This rotor takes the knob's torque, up to 1.7 N·m, to the moving contact of a battery switch. Datum: the front face of its disc, with the shaft pointing forward.

In front, it runs in a fixed hub that ends at 12.5 mm, its bore narrowing forward from 12.25 to 12.0 mm, and against a 12.5 x 18 x 0.5 mm thrust washer. A 12 x 1.5 mm O-ring in the hub seals on it just ahead of the washer. The knob's socket spans 12.9 to 23 mm: round, 10.6 mm, with flats 3.3 mm from the axis toward the middle of the contact's arc and 4.3 mm on the opposite side, so that the knob points where the arc does. A 2.9 x 13 mm screw holds the knob.

Behind, the contact is a fan 10 mm wide on a 90° arc of 13 mm radius, joined to the axis. Its back lies 8.5 mm behind the datum and its feet 12.5 mm. It must rise 0.8 mm and rock. Three springs, 7.5 mm across, 7.4 mm long and 25 N each, press on the axis and the arc's ends. Fixed bosses leave 20.3 mm radius. Air reaches 50 °C, and the contact runs hotter. 100,000 a year.

Shaft, disc and contact seat are one moulding in flame-retardant PA6-GF30, since the contact runs hot. One piece leaves no joint to work loose between knob and contact. Even the 7.4 mm circle between the flats sees only 16 x 1,700 / (π x 7.4³) = 21 MPa.

The shaft is a plain 12 mm where the O-ring seals, and narrows forward with the hub's bore. The drive end steps down to 10.4 mm with two unlike flats, so the knob fits one way. A chamfer at the step leads the ring on. A 6 mm core from behind avoids a thick lump in the shaft.

The disc is 39.8 mm across and 3 mm thick. Behind it, a 1.3 mm wall follows the fan with 0.25 mm of play, so it pushes the contact round but lets it rock and rise 0.8 mm. The springs stand in 7.8 mm pockets, and the seat is cored out between them.

The part in CadQuery (millimetres):

```python
"""Carrier. Disc, shaft and the contact's seat with its three spring pockets in one. The disc's front face is z = 0."""

from math import acos, cos, degrees, radians, sin, tan
import cadquery as cq

DRAFT = 0.6
WALL = 2.3
PLAY = 0.15
ROOT_R = 0.5
PLATE_Z = 27
CEILING_Z = 44
HUB_D = 16
HUB_Z = 56
SCREW_L = 13
PILOT_D = 2.4
END_PLAY = 0.4
SHAFT_D, SHAFT_CORE, SHAFT_Z = 12, 6, 66.5
DRIVE_D = 10.4
DRIVE_FLATS = (-3.2, 4.2)
CARRIER_D = 39.8
CARRIER_T = 3
THRUST_T = 0.5
CUP_WALL, CUP_WEB, CUP_PLAY, CUP_FLOOR, CUP_CLEAR, FLOAT = 1.3, 2, 0.25, 1.3, 0.6, 0.8
SPRING_D = 7.5
HEAD_H = 4
CONTACT_T, CONTACT_W, WAIST_R, ARC_R, ARC_ANGLE = 2.5, 10, 4, 13, 90
LOBE_H = 1.5
CARRIER_Z = CEILING_Z - THRUST_T
CONTACT_Z = PLATE_Z + HEAD_H
CUP_Z = CONTACT_Z + CUP_CLEAR
BACK_Z = CONTACT_Z + LOBE_H + CONTACT_T
CORE_TOP = SHAFT_Z - CARRIER_Z - SCREW_L - WALL
ARC_START, ARC_END = 270 - ARC_ANGLE / 2, 270 + ARC_ANGLE / 2


def polar(r, angle):
    return (r * cos(radians(angle)), r * sin(radians(angle)))


SPRING_SPOTS = [(0, 0), polar(ARC_R, ARC_START), polar(ARC_R, ARC_END)]


def level(z):
    return cq.Workplane("XY", origin=(0, 0, z))


def lean(height, angle=DRAFT):
    return abs(height) * tan(radians(angle))


def spread(r, spot_r):
    """The angle at the axis from an outer spring spot to a point r from the axis and spot_r from the spot."""
    return degrees(acos((ARC_R**2 + r**2 - spot_r**2) / (2 * ARC_R * r)))


def post(d, z0, z1, draft=DRAFT):
    """A round post or core pin, d across at z0, that narrows toward z1."""
    return (
        cq.Workplane("XZ")
        .polyline([(0, z0), (d / 2, z0), (d / 2 - lean(z1 - z0, draft), z1), (0, z1)])
        .close()
        .revolve(360, (0, 0, 0), (0, 1, 0))
    )


def contact_outline(z, grow):
    """A fan: the arc, and a waisted stem to the axis."""
    r = CONTACT_W / 2 + WAIST_R
    waist = spread(r, r)
    (left_x, left_y), (right_x, right_y) = SPRING_SPOTS[1:]
    return (
        level(z)
        .moveTo(*polar(r, ARC_END + waist))
        .threePointArc((0, r), polar(r, ARC_START - waist))
        .threePointArc((left_x - r, left_y), polar(ARC_R + r, ARC_START))
        .threePointArc((0, -ARC_R - r), polar(ARC_R + r, ARC_END))
        .threePointArc((right_x + r, right_y), polar(r, ARC_END + waist))
        .close()
        .offset2D(grow - WAIST_R)
    )


def core_outline(z):
    """The space between the three springs, with rounded corners."""
    r = SPRING_D / 2 + CUP_WEB + CUP_WALL
    outer = ARC_R + CONTACT_W / 2 - CUP_WALL
    near, far = spread(r, r), spread(outer, r)
    (left_x, left_y), (right_x, right_y) = SPRING_SPOTS[1:]
    return (
        level(z)
        .moveTo(*polar(r, ARC_END - near))
        .threePointArc((0, -r), polar(r, ARC_START + near))
        .threePointArc((left_x + r, left_y), polar(outer, ARC_START + far))
        .threePointArc((0, -outer), polar(outer, ARC_END - far))
        .threePointArc((right_x - r, right_y), polar(r, ARC_END - near))
        .close()
        .offset2D(CUP_WALL)
    )


journal, end, rim = HUB_Z - END_PLAY - CARRIER_Z, SHAFT_Z - CARRIER_Z, CUP_Z - CARRIER_Z

shaft_r = SHAFT_D / 2 - lean(journal)
shaft = (
    cq.Workplane("XZ")
    .polyline([
        (0, 0),
        (SHAFT_D / 2, 0),
        (shaft_r + lean(1), journal - 1),
        (shaft_r - 0.5, journal),  # leads the O-ring on
        (0, journal),
    ])
    .close()
    .revolve(360, (0, 0, 0), (0, 1, 0))
)

# The shaft's end, with the two flats that key the knob.
drive_section = (
    cq.Sketch()
    .circle(DRIVE_D / 2)
    .push([(0, sum(DRIVE_FLATS) / 2)])
    .rect(HUB_D, DRIVE_FLATS[1] - DRIVE_FLATS[0], mode="i")
    .reset()
)
drive = (
    level(journal)
    .placeSketch(drive_section)
    .extrude(end - journal, taper=DRAFT)
    .faces(">Z")
    .edges()
    .chamfer(ROOT_R)
)

carrier = (
    post(CARRIER_D, -CARRIER_T, 0)
    .union(shaft)
    .union(drive)
    .union(contact_outline(-CARRIER_T, CUP_PLAY + CUP_WALL).extrude(rim + CARRIER_T, taper=DRAFT))
)
carrier = (
    carrier.edges()
    .filter(lambda e: abs(e.Center().z + CARRIER_T) < 0.01 and e.Length() < 2 * CARRIER_D)
    .fillet(ROOT_R / 2)
)

# the contact floats in this seat, whose walls turn it
carrier = carrier.cut(contact_outline(rim, CUP_PLAY).extrude(BACK_Z + FLOAT - CUP_Z, taper=DRAFT))

pocket = post(SPRING_D + 2 * PLAY, -CUP_FLOOR, rim, -DRAFT)
for x, y in SPRING_SPOTS:
    carrier = carrier.cut(pocket.translate((x, y, 0)))

# cored out between the springs
carrier = carrier.cut(core_outline(-CARRIER_T).extrude(rim + CARRIER_T, taper=-DRAFT))

carrier = carrier.cut(post(SHAFT_CORE, -CARRIER_T, CORE_TOP)).cut(post(PILOT_D, end, end - SCREW_L))

result = carrier
```
